The hollow arm of a laboratory machine has a service opening over its pivot, and a belt pulley turns just below. The opening needs a lid that keeps spilt liquid out, comes off without undoing screws and shows the user which way the arm points. Heights are from the arm's flat top, x points along the arm, and the pivot is the origin.
- Opening: 44 mm across, with a lead-in at its edge.
- Pulley and shaft: highest point 10 mm below the top.
- Three M4 cap screws hold the arm, 30 mm from the pivot at ±70° and 180°. Their 7 mm heads stand 1.5 mm proud and should be covered.
- The arm's end is round, about 84 mm across.
- A turntable passes 12.5 mm above the top.
- Liquids: buffers, dilute lye, alcohols.
- 1,000 are needed a year.

The lid has to seal, hold itself and hide three screw heads. An O-ring round a plug does the first two. It is turned from 6061 bar and powder coated; a mould for one simple disc would cost more than it saves here.

The plug is 43.9 mm across and 4.5 mm deep, which leaves 5.5 mm above the shaft. It has only 0.05 mm of room all round, and powder coating adds 0.06 to 0.1 mm to a face. The plug and its groove are therefore masked, or the lid would not go in. Spilt lye can creep under the disc as far as the ring, and it eats bare aluminium. So the whole lid first gets 0.01 mm of electroless nickel, which still leaves the plug 0.04 mm of room. A 41 × 1.5 mm ring sits in a groove with a 41.5 mm root. The gap to the bore is 1.25 mm, so the cord is squeezed by about a sixth.

The disc is 84 mm across, like the arm's end, and 3 mm thick. Pockets 7.5 mm wide and 1.8 mm deep take the screw heads. They also clock the lid: it can't turn, so a line milled in its top always lies along the arm. The line is 0.8 mm deep and ends more than 5 mm short of the rear pocket, where the roof is only 1.2 mm thick.

The model, in build123d:

```python
"""Pivot cap. z = 0 lies on the arm. It covers the arm's screws, whose heads clock it; under it the belt is guided onto its pulley."""

import math
from build123d import *

def polar(radius, angle, about=(0, 0)):
    return about[0] + radius * math.cos(math.radians(angle)), about[1] + radius * math.sin(math.radians(angle))


LEAD_IN = 0.4
POST_SCREWS, POST_COUNTERBORE = [polar(30, a) for a in (-70, 70, 180)], (7.5, 2.5)
PIVOT_CAP, INDEX_LINE = (84, 3, 1), (-20, 32, 1.5, 0.8)  # the cap: diameter, height, edge; its line: from, to, width, depth
PIVOT_OPENING, PIVOT_CAP_SUNK, PIVOT_CAP_GROOVE, PIVOT_CAP_POCKET = 44, 4.5, (41.5, -3.1, -1), 1.8


def outline(corners):
    """A face through corners (x, y) or (x, y, radius)."""
    with BuildSketch() as face:
        Polygon(*[c[:2] for c in corners], align=None)
        for x, y, radius in (c for c in corners if len(c) > 2 and c[2]):
            fillet(face.vertices().sort_by_distance((x, y, 0))[0], radius)
    flat = face.face()
    return flat if flat.normal_at().Z > 0 else -flat


def rod(start, along, d, length):
    return Solid.make_cylinder(d / 2, length, Plane(start, z_dir=along))


def bore(at, d, z0, z1):
    return rod((*at, z0), (0, 0, z1 - z0), d, abs(z1 - z0))


def revolved(profile, base=0):
    """The solid that a profile of (diameter, z) or (diameter, z, radius) sweeps about Z; base becomes z = 0."""
    section = Plane.XZ * outline([(d / 2, z - base, *radius) for d, z, *radius in profile])
    with BuildPart() as part:
        revolve(section, Axis.Z)
    return part.part


def pivot_cap_blank():
    (d, high, edge), (root, low, top), spigot, end = PIVOT_CAP, PIVOT_CAP_GROOVE, PIVOT_OPENING - 0.1, -PIVOT_CAP_SUNK
    return revolved([(0, end), (spigot - 0.8, end), (spigot, end + LEAD_IN), (spigot, low), (root, low), (root, top), (spigot, top), (spigot, 0), (d, 0), (d, high, edge), (0, high)])


(start, end, width, depth), high = INDEX_LINE, PIVOT_CAP[1]
with BuildPart() as cap:
    add(pivot_cap_blank())
    add([bore(at, POST_COUNTERBORE[0], 0, PIVOT_CAP_POCKET) for at in POST_SCREWS], mode=Mode.SUBTRACT)
    with BuildSketch(Plane.XY.offset(high)):
        with Locations(((start + end) / 2, 0)):
            SlotCenterToCenter(end - start, width)
    extrude(amount=-depth, mode=Mode.SUBTRACT)

result = cap.part
```
